Needed 1,500 times a year: the countershaft pinion that drives the drum of a conveyor's drum motor, at 393 rpm either way, with a tooth force of 3.9 kN in steady work and 8.5 kN at a start; it meshes inside a ring gear with 66 teeth of module 3, 20° pressure angle and a profile shift of 0.3, whose axis is 75 mm away. From the pinion-side face of a 22206 bearing (30 x 62 x 20 mm), the ring lies 3 to 35 mm out and the drum's end begins at 40 mm; the other way follow a keyed wheel with a 28 mm bore from 20 to 52 mm, a spacer to 62 mm and a 6305 (25 x 62 x 17 mm) to 79 mm. The 22206's housing, bored 62 mm, slides over the teeth, and the pinion tilts by an estimated 2 mrad in oil.

Sixteen teeth suit the 75 mm centres. Their root circle is 42.3 mm; a 28 mm bore with a keyway would leave under 4 mm of steel below the teeth, so pinion and shaft are one piece. The tip circle is 55.8 mm and passes through the 62 mm housing.

From the teeth the shaft steps down: 30 mm for the roller bearing, 28 mm for the wheel, 25 mm for the ball bearing.  A 38 mm neck, 2 mm long, is the roller bearing's shoulder, and a circlip groove closes the far end. The wheel's seat is 0.035 mm tight and has a keyway for an 8 mm key.

The teeth are 35 mm wide, to cover the 32 mm ring. A tilt of 2 mrad over that width is 0.07 mm, so the flanks fall away by that much toward the bearing. The 16MnCr5 is turned, hobbed, case-hardened on the teeth and ground on the three seats.

CAD program (CadQuery, mm):

```python
"""Output pinion. Origin under the teeth, 2 mm above the pinion-side face of the 22206; the countershaft runs down from there."""

import math
import cadquery as cq

face_length = 600
gear_pad_depth = 44
bearing_press = 0.015  # on an inner ring that turns under its load
centre_depth = 3.5
keyway_fillet = 0.5
undercut_width, undercut_depth, undercut_fillet, undercut_ramp = 3, 0.4, 0.6, 15  # for the grinding wheel, at each shoulder of a seat
pressure_angle, hob_tip, gear_shift = 20, 0.38, 0.3
second_module = 3
output_pinion_teeth = 16
second_backlash = 0.14
ring_width = 32
tooth_chamfer = 1
output_pinion_width, output_neck_d, output_neck_length = 35, 38, 2
second_relief = 0.07
wheel_width = 22
wheel_bore = 28
wheel_press = 0.035
wheel_hub_length = 10
wheel_key = (8, 7, 25, 4, 3.3)  # DIN 6885
spacer_length = 10
roller_bearing, counter_bearing, counter_press = (30, 62, 20), (25, 62, 17), 0.012  # 22206 follows the pinion's tilt, and slides in its housing; 6305, on a k5 seat, locates the shaft
counter_clip = (1.2, 23.9, 1.3, 4.4, 3, 2, 4.2)
face_z = face_length / 2
ring_z = face_z - gear_pad_depth - ring_width
output_pinion_z = ring_z - 1
roller_bearing_z = output_pinion_z - output_neck_length - roller_bearing[2]
wheel_z = roller_bearing_z - wheel_hub_length - wheel_width
counter_bearing_z = wheel_z - spacer_length - counter_bearing[2]


def tan(degrees):
    return math.tan(math.radians(degrees))


def polar(radius, degrees, z=0):
    return cq.Vector(radius * math.cos(math.radians(degrees)), radius * math.sin(math.radians(degrees)), z)


def spaced(count, start=0):
    return [start + 360 * k / count for k in range(count)]


def shaft_keyway(key, shaft, z):
    """The room of a closed keyway on the +x side of a shaft, centred at z."""
    width, height, length, depth, _ = key
    floor = cq.Plane(origin=(shaft / 2 - depth, 0, z), xDir=(0, 0, 1), normal=(1, 0, 0))
    return cq.Workplane(floor).slot2D(length, width).extrude(height).faces("<X").edges().fillet(keyway_fillet)


def tip_diameter(module, teeth, shift):
    return module * (teeth + 2 + 2 * shift)


def involute_angle(module, teeth, shift, thinning, radius):
    """Half the angle of a tooth at that radius, in degrees."""
    pressure, pitch_radius = math.radians(pressure_angle), module * teeth / 2
    local = math.acos(min(1, pitch_radius * math.cos(pressure) / radius))
    thickness = module * (math.pi / 2 + 2 * shift * math.tan(pressure)) - thinning
    return math.degrees(thickness / (2 * pitch_radius) + math.tan(pressure) - pressure - math.tan(local) + local)


def hobbed_flank(module, teeth, shift, backlash):
    """Radius and half angle along a flank: the fillet that the hob's tip leaves, then the involute."""
    pitch_radius, tip = module * teeth / 2, hob_tip * module
    depth = (1.25 - shift) * module - tip
    offset = module * (math.pi / 4 - 1.25 * tan(pressure_angle)) + backlash / 2 - tip * tan(45 - pressure_angle / 2)
    flank = []
    for slope in (90, 70, 50, 35, 26, pressure_angle):
        roll = depth / tan(slope)
        cut = cq.Vector(roll, pitch_radius - depth, 0) + polar(tip, -slope)
        flank.append((cut.Length, 180 / teeth - math.degrees(math.atan2(cut.x, cut.y) - (roll - offset) / pitch_radius)))
    start, end = flank[-1][0], tip_diameter(module, teeth, shift) / 2
    radii = [start + (end - start) * k / 6 for k in range(1, 7)]
    return flank + [(radius, involute_angle(module, teeth, shift, backlash, radius)) for radius in radii]


def toothed(teeth, flank, z=0):
    """The outline of a wheel with that flank; a tooth points along +x."""
    (root, root_angle), (tip, tip_angle) = flank[0], flank[-1]
    edges = []
    for turn in spaced(teeth):
        edges += [
            cq.Edge.makeSpline([polar(radius, turn - angle, z) for radius, angle in flank]),
            cq.Edge.makeThreePointArc(polar(tip, turn - tip_angle, z), polar(tip, turn, z), polar(tip, turn + tip_angle, z)),
            cq.Edge.makeSpline([polar(radius, turn + angle, z) for radius, angle in reversed(flank)]),
            cq.Edge.makeThreePointArc(polar(root, turn + root_angle, z), polar(root, turn + 180 / teeth, z), polar(root, turn + 360 / teeth - root_angle, z)),
        ]
    return cq.Wire.assembleEdges(edges)


def lead_thinning(relief, share):
    """What the crown takes off the thickness of a pinion's teeth, at that share of their width from the bearing's side."""
    return 2 * relief * (1 - share) ** 2 / math.cos(math.radians(pressure_angle))


def chamfered_teeth(module, teeth, shift, backlash, z, width, relief):
    """A hobbed wheel on z, with the ends of its teeth chamfered so that they find their mesh."""
    corner, top = tip_diameter(module, teeth, shift) / 2 - tooth_chamfer, z + width
    beyond = 2 * tooth_chamfer
    sections = [
        toothed(teeth, hobbed_flank(module, teeth, shift, backlash + lead_thinning(relief, share)), z + share * width)
        for share in (0, 0.5, 1)
    ]
    blank = (
        cq.Workplane("XZ")
        .polyline([(0, z), (corner, z), (corner + beyond, z + beyond), (corner + beyond, top - beyond), (corner, top), (0, top)])
        .close()
        .revolve(360, (0, 0, 0), (0, 1, 0))
    )
    return cq.Workplane(obj=cq.Solid.makeLoft(sections)).intersect(blank)


counter_seats = [  # diameter, free end, shoulder: of the ball bearing, the wheel and the roller bearing
    (counter_bearing[0] + counter_press, counter_bearing_z - 5 - output_pinion_z, wheel_z + 0.5 - output_pinion_z),
    (wheel_bore + wheel_press, wheel_z + 0.5 - output_pinion_z, roller_bearing_z + 0.5 - output_pinion_z),
    (roller_bearing[0] + bearing_press, roller_bearing_z + 0.5 - output_pinion_z, -output_neck_length),
]
wheel_key_z = (wheel_z + roller_bearing_z) / 2

(ball, foot, wheel_foot), (wheel, _, wheel_top), (roller, _, neck_z) = [(d / 2, *ends) for d, *ends in counter_seats]
clip, groove, neck = counter_bearing_z - output_pinion_z, counter_clip[1] / 2, output_neck_d / 2

# half section of the shaft, from the centre hole up to the teeth
profile = (
    cq.Workplane("XZ")
    .moveTo(0, foot + centre_depth)
    .lineTo(centre_depth * tan(30), foot)
    .lineTo(ball - 1, foot)
    .lineTo(ball, foot + 1)
    .lineTo(ball, clip - counter_clip[2])
    .lineTo(groove, clip - counter_clip[2])
    .lineTo(groove, clip)
)
for radius, start, shoulder in [(ball, clip, wheel_foot), (wheel, wheel_foot, wheel_top), (roller, wheel_top, neck_z)]:
    floor = radius - undercut_depth
    profile = (
        profile.lineTo(radius, start)
        .lineTo(radius, shoulder - undercut_width)
        .lineTo(floor, shoulder - undercut_width + undercut_depth / tan(undercut_ramp))
        .lineTo(floor, shoulder - undercut_fillet)
        .tangentArcPoint((undercut_fillet, undercut_fillet))
    )
shaft = (
    profile.lineTo(neck, neck_z)
    .lineTo(neck, -1)
    .tangentArcPoint((1, 1))
    .lineTo(neck + 1.5, 0)
    .lineTo(0, 1)
    .close()
    .revolve(360, (0, 0, 0), (0, 1, 0))
)

pinion = shaft.union(
    chamfered_teeth(second_module, output_pinion_teeth, gear_shift, second_backlash, 0, output_pinion_width, second_relief)
).cut(shaft_keyway(wheel_key, wheel_bore, wheel_key_z - output_pinion_z))

result = pinion
```
